Lead note for the vacuum chamber of a carton gripper. It joins an ejector body on its back to a suction sheet on its front. Datum is the tool axis.

- Four M6 cap screws at 45° on a 50 circle clamp it to the ejector body, with 1 mm seals under their heads. They go in from the front before the sheet, and later come out through holes in it.
- Ejector ports, 8 mm, at (−30, 34), (0, 34) and (30, 34); blow-off at (−15, 43.5) and vacuum switch at (16, 45), 4 mm each. Their O-rings lie in the ejector body.
- Suction sheet: 118 × 268 × 3, corners 8, bonded in. Its valves stand 5 mm out behind it, up to 40 from the middle across and 110 along. All must share one vacuum.

Vacuum reaches 0.55 bar. Allow for cartons of 22 kg; their tops measure at least 200 × 320. Weight counts against the payload. 1,200 a year.

One hollow tray does it, milled from 6061 plate and anodised. Cut from the solid, its floor and walls have no seam that could leak.

The tray is 130 × 280 × 20. Its chamber, 106 × 256 and 12 mm deep, feeds every valve. The depth also clears a screw head on its seal, 7 mm together, and the valves' 5 mm. A seat 3 mm deep takes the sheet flush, with 0.3 mm of play all round and a ledge about 6 mm wide for the adhesive. The lifted carton presses the sheet onto that ledge, so the bond mainly has to seal.

The floor is 5 mm thick. At 0.55 bar, a strip across the chamber sees 0.055 × 106² / (2 × 5²), about 12 MPa, so stiffness and the screws' seat set the thickness, not strength. The hollow brings the weight from about 2 kg down to 0.8.

The part in CadQuery (millimetres):

```python
"""Gripper plate."""

import cadquery as cq

CLEARANCE = {2.5: 2.9, 3: 3.4, 4: 4.5, 5: 5.5, 6: 6.6, 8: 9, 10: 11, 12: 13.5, 16: 17.5}


def rounded_block(width, height, radius, low, high):
    return (
        cq.Workplane("XY")
        .box(width, height, high - low, centered=(True, True, False))
        .edges("|Z")
        .fillet(radius)
        .translate((0, 0, low))
    )


TOOL_BOLTS = (50, 6, 4)  # circle, size, count
GRIP_PLATE = (130, 280, 20)
GRIP_CHAMBER = (106, 256, 12)
GRIP_SHEET = (118, 268, 3)
CARTRIDGES = (-30, 0, 30)
SUCTION_PORTS = [(x, 34) for x in CARTRIDGES]
FEED = -15
VALVE_AT = (-15, 47)
VALVE_PORTS = 3.5
BLOW_AT = (FEED, VALVE_AT[1] - VALVE_PORTS)
SWITCH_AT = (16, 45)
AIR_WAY = 4

top = GRIP_PLATE[2]
ledge = top - GRIP_SHEET[2]
floor = ledge - GRIP_CHAMBER[2]

# Outside, the seat of the suction sheet and the vacuum chamber.
outside = rounded_block(*GRIP_PLATE[:2], 3, 0, top)
seat = rounded_block(GRIP_SHEET[0] + 0.6, GRIP_SHEET[1] + 0.6, 8, ledge, top)
chamber = rounded_block(*GRIP_CHAMBER[:2], 8, floor, top)
plate = outside.cut(seat).cut(chamber)

circle, size, count = TOOL_BOLTS
bolt_holes = (
    cq.Workplane("XY")
    .polarArray(circle / 2, 45, 360, count)
    .circle(CLEARANCE[size] / 2)
    .extrude(floor)
)
suction_holes = cq.Workplane("XY").pushPoints(SUCTION_PORTS).circle(8 / 2).extrude(floor)
air_holes = cq.Workplane("XY").pushPoints([BLOW_AT, SWITCH_AT]).circle(AIR_WAY / 2).extrude(floor)

result = plate.cut(bolt_holes).cut(suction_holes).cut(air_holes)
```
